This is the pressure-proof body of an underwater vehicle's electronics housing. It is closed by a cap at each end and works at 300 m in sea water (3 MPa outside).

1. Length between the caps' flanges: 470 mm.
2. Clamps hold it from outside at 130 mm diameter.
3. Caps: spigot 118.9 mm across, 26 mm long, with two O-rings that stand 120 mm across before fitting. They lie 12 to 22.4 mm from the tube's end and need a 119 mm bore. Near its flange the spigot can be made to suit the tube.
4. Five M4 screws hold each cap, radially, 6 mm from the end. O-rings must not be cut on their holes. The supply inside is 400 V: its earth and a zinc anode are on the rear cap, and the screws must connect the tube to them.
5. The contents slide in on a 117 mm disc, and shed heat through the wall.
6. 20 a year.

Drawn 6061 tube of 130 x 6 mm comes close to finished: its 118 mm bore passes the 117 mm disc, and aluminium carries the heat out. At 3 MPa the hoop stress is 3 x 130 / 12 = 33 MPa. An endless tube of this section would collapse near 15 MPa, so the wall has ample margin.

A drawn bore isn't round enough to seal, so only the ends are bored on the lathe: 119 mm, 28 mm deep, enough for the 26 mm spigot. That leaves a 5.5 mm wall at the seals.

The first 9 mm is opened to 120.4 mm. The O-rings, 120 mm across, pass the screw holes there untouched, then meet a 2 mm long taper that squeezes them into the bore. This wider mouth lies outside the seals, with sea on both sides, so its thinner wall bears only the cap's end thrust: 3 MPa on a 119 mm circle is 33 kN, or 19 MPa in the 1780 mm² left between the screw holes. Five 4.5 mm holes at each end take the M4 screws. The tube is anodised all over, as the sea also wets the mouth, the screw holes and the bore up to the first O-ring. Only the seats under the screws' heads are left bare, so that the screws connect the tube to the earth and the anode.

CAD program (CadQuery, mm):

```python
"""Pod tube."""

import cadquery as cq

POD_D = 130
POD_WALL = 6
POD_TUBE_L = 470
POD_BORE, POD_SEAT = 119, 28  # the ends are bored for the caps
MOUTH_D, MOUTH_L = 120.4, 9  # and wider at the screws, whose holes the O-rings pass untouched
CAP_SCREW_Z = 6
CAP_SCREWS = 5
CAP_SCREW_TURN = 36
CLEAR = {3: 3.4, 4: 4.5, 5: 5.5, 6: 6.6, 8: 9, 10: 10.5}  # clearance holes


def hole(z, angle, d, deep):
    """A radial hole that enters the tube's outside at height z and runs inward."""
    return (
        cq.Workplane("YZ", origin=(POD_D / 2, 0, z))
        .circle(d / 2)
        .extrude(-deep)
        .rotate((0, 0, 0), (0, 0, 1), angle)
    )


# (height, angle of the first screw) at each end
POD_HOLES = [
    (z, start + k * 360 / CAP_SCREWS)
    for z, start in ((CAP_SCREW_Z, CAP_SCREW_TURN), (POD_TUBE_L - CAP_SCREW_Z, 180 - CAP_SCREW_TURN))
    for k in range(CAP_SCREWS)
]

# (radius, z) from the bore out to the rim, with the rim's chamfers of 0.4 and 0.5
end = [
    (POD_D / 2 - POD_WALL, POD_SEAT + 1),
    (POD_BORE / 2, POD_SEAT),
    (POD_BORE / 2, MOUTH_L + 2),
    (MOUTH_D / 2, MOUTH_L),
    (MOUTH_D / 2, 0.4),
    (MOUTH_D / 2 + 0.4, 0),
    (POD_D / 2 - 0.5, 0),
    (POD_D / 2, 0.5),
]
part = (
    cq.Workplane("XZ")
    .polyline(end + [(r, POD_TUBE_L - z) for r, z in end[::-1]])
    .close()
    .revolve(360, (0, 0, 0), (0, 1, 0))
)
for z, angle in POD_HOLES:
    part = part.cut(hole(z, angle, CLEAR[4], 8))

result = part
```
